- Non-slip foot for a kitchen appliance that weighs 3.5 kg when full.
- Fits a 5 mm hole in a 2.2 mm plastic wall; the wall's underside must stand 3.5 mm above the worktop.
- Three per product are pushed in from below by hand. The fourth is laid between two half-holes as a handle is closed round it.
- At the fourth place the wall is 18 mm wide, and a 3 mm drain hole, 8.5 mm from the foot's centre, must stay open.
- At least 10 mm is free above the wall.
- Worst load: the full 34 N on one foot as it is set down.
- Hot water, soup and detergent.
- 600,000 a year, four per product.

One shape serves both ways of fitting. I mould it in silicone, which grips the worktop and stands hot spills.

The pad is 12 mm across and 3.5 mm high. Its edge stays 1 mm short of the drain hole, and 34 N on its flat face gives only about 0.5 MPa. The stem is 5 mm, the size of the hole, with 0.1 mm of slack over the wall's thickness.

Above the wall a barb of 6.4 mm holds 0.7 mm all round. Its nose tapers to 3.6 mm, so it starts easily in the hole and squeezes through by hand. The mould parts along the axis, so the barb comes out without being stripped over an edge.

The part in FreeCAD (millimetres):

```python
"""Foot."""

import FreeCAD as App
import Part
from FreeCAD import Vector

WALL = 2.2
FOOT_H = 3.5
FOOT_D = 12
FOOT_STEM = 5

neck, top = FOOT_STEM / 2, FOOT_H + WALL + 0.1
points = [
    (0, 0),
    (FOOT_D / 2 - 0.3, 0),
    (FOOT_D / 2, FOOT_H),
    (neck, FOOT_H),
    (neck, top),
    (neck + 0.7, top),
    (neck + 0.7, top + 0.6),
    (neck - 0.7, top + 3),
    (0, top + 3),
    (0, 0),
]
profile = Part.Face(Part.makePolygon([Vector(x, 0, z) for x, z in points]))
foot = profile.revolve(Vector(0, 0, 0), Vector(0, 0, 1), 360)
rim = [
    e
    for e in foot.Edges
    if isinstance(e.Curve, Part.Circle) and abs(e.Curve.Center.z) < 1e-6
]
foot = foot.makeFillet(1, rim)

result = foot
Part.show(result)
```
